Each direction of a solenoid valve has a small lamp deep inside the terminal box, and this part makes it visible from outside. It is glued into the lid, in a recess 9.4 mm wide and 1 mm deep round a 5 mm through hole, under a nameplate with a 5 mm hole on the same axis; the lamp's tip is on that axis too, about 20 mm below the floor of the recess. The valve is hosed down and works at up to 50 °C, and at two per valve 40,000 are needed a year.

Seen through a 5 mm hole, a lamp 20 mm down would show only from straight above. The window therefore has a stem that picks up the light near the lamp and carries it to the surface. Window and stem are one moulding in clear polycarbonate, so no joint lies in the light's way.

The stem is 19.5 mm long and stops just short of the lamp. It is 4.4 mm thick at the flange, which leaves 0.3 mm all round in the hole, and its draft of 1 degree takes it down to 3.7 mm at the tip.

The flange is 9 mm across, so it rests on a ring 2 mm wide round the hole, where an unbroken bead of glue holds it and keeps the water out. At 1 mm thick it fills the recess level, and the nameplate lies flat over it. A flat 0.6 mm deep on its edge takes the gate, so that the stub left there does not touch the wall of the recess.

The part in FreeCAD (millimetres):

```python
"""Lamp window."""

import math

import FreeCAD as App
import Part
from FreeCAD import Vector

DRAFT = 1
GATE_FLAT = 0.6  # sinks the gate's vestige
WINDOW_D = 9
WINDOW_T = 1
STEM_D, STEM_L = 4.4, 19.5  # ends just over the lamp


def gate_flat(d, height):
    """What a flat for the gate takes off the rim of a flange, at -y."""
    return Part.makeBox(d, d, height, Vector(-d / 2, GATE_FLAT - 1.5 * d, 0))


window = Part.makeCylinder(WINDOW_D / 2, WINDOW_T)
window = window.cut(gate_flat(WINDOW_D, WINDOW_T))

# stem that guides the lamp's light up to the lid
stem_end_r = STEM_D / 2 - STEM_L * math.tan(math.radians(DRAFT))
stem = Part.makeCone(STEM_D / 2, stem_end_r, STEM_L, Vector(0, 0, 0), Vector(0, 0, -1))
window = window.fuse(stem).removeSplitter()

result = window
Part.show(result)
```
